On top of a camera crane's column, two upright plates hold the lift drive between them. This is the one on the motor's side. Origin on the lift axis, x level, y up.

The drive's drum is 192 mm across, with six M5 threads on a 179 mm circle from 0°. A 140 mm motor carrier stands 2 mm out of its end, and the motor follows it. The column's cap is at y -151; on it a block 126 mm wide offers M8 threads at (±30, -133). A spacer between the plates has M6 threads at (±22, 112). A 16 mm sleeve for the levelling link's pivot is pressed in at (0, 185), and two M12 x 1 switches go at (±35, 132).

This plate takes about 370 N of weight, 100 N m from the drive and 200 N along the link. Twelve a year, used indoors.

Most neighbours meet this piece on a flat face, so it is 10 mm 6061-T6 plate, laser-cut, then drilled, countersunk, reamed and tapped in a jig.

The body is a 200 mm disc round the drum. A 143 mm hole clears the motor carrier by 1.5 mm and leaves a ring 28.5 mm wide for the M5 screws. Below, a 126 mm wide foot rests on the column's cap, so the weight doesn't hang on the screws. The link's 200 N and its reaction at the lift axis, 185 mm below, add up to 37 N m to the drive's 100 N m. Together, 137 N m works on two M8 screws 60 mm apart, about 2.3 kN each.

Above the disc the plate tapers to about 64 mm at the link's pivot, where the load is only 200 N. There is a triangular window below the pivot. Its rounded corners leave about 5 mm of metal beside the switches' threads. Countersunk screws keep the drum and spacer joints flush.

The model, in FreeCAD:

```python
"""Far post plate."""

import math

import FreeCAD as App
import Part
from FreeCAD import Vector

COLUMN_TOP = 779
CAP_T = 10
LIFT_Z = 940
LINK_RISE = 185
PLATE_T = 10
POST_R = 100
POST_TOP = (26, 199)
POST_FOOT = 63
POST_SPACER_Z = 112
LINK_SLEEVE_D = 16
CLEARANCE = {3: 3.4, 4: 4.5, 5: 5.5, 6: 6.6, 8: 9, 10: 11, 12: 13}
SENSOR_M = 12
LIFT_ADAPTER_D = 140
DRUM_PCD = 179  # screws of the side plates
EDGE = -0.5  # the usual lead-in chamfer


def sin(degrees):
    return math.sin(math.radians(degrees))


def cos(degrees):
    return math.cos(math.radians(degrees))


def circle_of(pcd, n, z=0, start=0):
    return [Vector(pcd / 2 * cos(start + 360 * k / n), pcd / 2 * sin(start + 360 * k / n), z) for k in range(n)]


def upright(shape, *ys):
    """The edges along z that stand at one of these y."""
    return [e for e in shape.Edges if e.BoundBox.ZLength > 1 and any(abs(e.CenterOfMass.y - y) < 0.01 for y in ys)]


def holes(d, depth, *places):
    return [Part.makeCylinder(d / 2, depth, place - Vector(0, 0, depth)) for place in places]


def fit_bore(d, depth, *places):
    """A fitting bore with a lead-in chamfer."""
    leads = [Part.makeCone(d / 2, d / 2 - EDGE, -EDGE, place + Vector(0, 0, EDGE)) for place in places]
    return holes(d, depth, *places) + leads


def clear(head, m, seats):
    """Clearance holes for these screws."""
    tools = holes(CLEARANCE[m], PLATE_T + 1, *seats)
    if head == "Sunk":
        tools += [Part.makeCone(m / 2, 1.12 * m, 0.62 * m, seat - Vector(0, 0, 0.62 * m)) for seat in seats]
    return tools


SIDES = (-1, 1)
POST_Z = COLUMN_TOP + CAP_T
DRUM_SCREWS = circle_of(DRUM_PCD, 6, PLATE_T)
POST_FOOT_SCREWS = [Vector(a * 30, POST_Z + 18 - LIFT_Z, PLATE_T) for a in SIDES]
POST_SPACER_SCREWS = [Vector(a * 22, POST_SPACER_Z, PLATE_T) for a in SIDES]
LIFT_SWITCHES = [(a * 35, 132) for a in SIDES]  # the link covers one just past each end of the lift

# The slanted side cuts the disc at 22 degrees and leaves it at the shoulder
top = Vector(*POST_TOP, 0)
start = Vector(POST_R * cos(22), POST_R * sin(22), 0)
slant = (top - start).normalize()
shoulder = start - slant * (2 * start.dot(slant))
waist_y = -math.sqrt(POST_R**2 - POST_FOOT**2)
foot_y = POST_Z - LIFT_Z  # it stands on the column's cap

waist = Vector(POST_FOOT, waist_y, 0)
far_waist = Vector(-POST_FOOT, waist_y, 0)
far_shoulder = Vector(-shoulder.x, shoulder.y, 0)
edges = [Part.Arc(waist, Vector(POST_R, 0, 0), shoulder).toShape()]
edges += Part.makePolygon([shoulder, top, Vector(-top.x, top.y, 0), far_shoulder]).Edges
edges += [Part.Arc(far_shoulder, Vector(-POST_R, 0, 0), far_waist).toShape()]
edges += Part.makePolygon([far_waist, Vector(-POST_FOOT, foot_y, 0), Vector(POST_FOOT, foot_y, 0), waist]).Edges
plate = Part.Face(Part.Wire(edges)).extrude(Vector(0, 0, PLATE_T))
plate = plate.makeFillet(8, upright(plate, POST_TOP[1]))
plate = plate.makeFillet(2, upright(plate, foot_y))

window = Part.Face(Part.makePolygon([Vector(30, 126, 0), Vector(0, 181, 0), Vector(-30, 126, 0), Vector(30, 126, 0)]))
window = window.extrude(Vector(0, 0, PLATE_T))
window = window.makeFillet(9, upright(window, 126, 181))

tools = [Part.makeCylinder(LIFT_ADAPTER_D / 2 + 1.5, PLATE_T), window]
tools += fit_bore(LINK_SLEEVE_D, PLATE_T, Vector(0, LINK_RISE, PLATE_T))
tools += clear("Sunk", 5, DRUM_SCREWS)
tools += clear("Button", 8, POST_FOOT_SCREWS)
tools += clear("Sunk", 6, POST_SPACER_SCREWS)
tools += holes(SENSOR_M, PLATE_T, *[Vector(x, y, PLATE_T) for x, y in LIFT_SWITCHES])
for tool in tools:
    plate = plate.cut(tool)

result = plate.removeSplitter()
Part.show(result)
```
